A small motor steers a robot wheel through a belt and a gearbox. One part has to hold that motor beside the gearbox and support the gearbox's input shaft.

Datum: gearbox axis and its top face.
- The gearbox is 44.45 mm square, with M4 threads at (17.96, 17.96) and (−17.96, −17.96).
- Input bearing on the axis: 19 mm outside, 22 mm flange, 4.5 mm of body below the flange. The gearbox has a recess for its lower end.
- The motor hangs below at (0, −47.65): 35 mm can, 142 g, 13 mm pilot, two M3 threads on a 25 mm circle at 45° and 225°.
- It must move at least 1.5 mm each way along y to tension the belt.
- Its pulley, 14.5 mm across, is already fitted and comes up from below.
- Pulleys start 4.6 mm above the datum. Belt pull is 70 N at 12.2 mm.
- Visible part, handled often; 600 a year.

Everything lies on one flat face, so a laser-cut sheet does the job without bends. It is 44.45 × 92.1 mm and 2.5 mm thick, which leaves 2.1 mm below the pulleys.

The belt pulls about 11 mm above the sheet's middle, a moment of 0.77 N m. Between the holes nearest the motor, 35 mm of width remains, and the stress is about 21 MPa. 6061 carries that easily.

The motor's opening is 16.5 mm. The pulley passes through it, and the 13 mm pilot can then travel 3.5 mm. Two slots for the M3 screws give the same travel.

The bearing seat is bored after cutting, to 18.98 mm for a light press; the flange rests on top. The other screw holes repeat common motor and gearbox patterns at both ends. Black anodising protects the handled surface.

CAD program (CadQuery, mm):

```python
"""Steering bracket."""

import math
import cadquery as cq

THIN_T = 2.5
EDGE = 0.3
CLEARANCE = {3: 3.4, 4: 4.5, 5: 5.5}
F698 = (8, 19, 6, 22, 1.5, 11.5)
BEARING_PRESS = 0.02
F698_SEAT = F698[1] - BEARING_PRESS


def circle_of(count, diameter, start=0):
    """Points evenly spaced on a circle."""
    angles = [math.radians(start + 360 * k / count) for k in range(count)]
    return [(diameter / 2 * math.cos(a), diameter / 2 * math.sin(a)) for a in angles]


def shifted(points, dx, dy=0):
    return [(x + dx, y + dy) for x, y in points]


GEARBOX_SIDE = 44.45
GEARBOX_CORNERS = circle_of(4, 50.8, 45)
BELT_CENTRES = 47.65  # for a 150 mm belt
BRACKET_R, MOTOR_HOLE_D = 1.5, 16.5  # the hole passes the small pulley
STEER_PILOT = 13
HOLES_550, HOLES_775 = circle_of(4, 25, 45), circle_of(4, 29)  # 550 and 775 motor faces
STEER_SCREWS = HOLES_550[::2]
BELT_TAKE_UP = MOTOR_HOLE_D - STEER_PILOT  # the motor slides so far in two slots, to tension the belt


def at_motor(points):
    return shifted(points, 0, -BELT_CENTRES)


BRACKET_HOLES = {CLEARANCE[3]: HOLES_550 + at_motor(HOLES_550[1::2]), CLEARANCE[4]: HOLES_775 + GEARBOX_CORNERS + at_motor(HOLES_775 + GEARBOX_CORNERS),
                 MOTOR_HOLE_D: at_motor([(0, 0)])}

bracket = (
    cq.Workplane("XY")
    .center(0, -BELT_CENTRES / 2)
    .rect(GEARBOX_SIDE, GEARBOX_SIDE + BELT_CENTRES)
    .extrude(THIN_T)
    .edges("|Z")
    .fillet(BRACKET_R)
    .faces(">Z")
    .workplane(origin=(0, 0, 0))
    .pushPoints(at_motor(STEER_SCREWS))
    .slot2D(BELT_TAKE_UP + CLEARANCE[3], CLEARANCE[3], 90)
    .cutThruAll()
)
for d, places in BRACKET_HOLES.items():
    bracket = bracket.faces(">Z").workplane(origin=(0, 0, 0)).pushPoints(places).hole(d)

# the bearing seat, the widest bore, has a lead-in at its top
bracket = (
    bracket.faces(">Z")
    .workplane(origin=(0, 0, 0))
    .hole(F698_SEAT)
    .faces(">Z")
    .edges(cq.selectors.RadiusNthSelector(-1))
    .chamfer(EDGE)
)

result = bracket
```
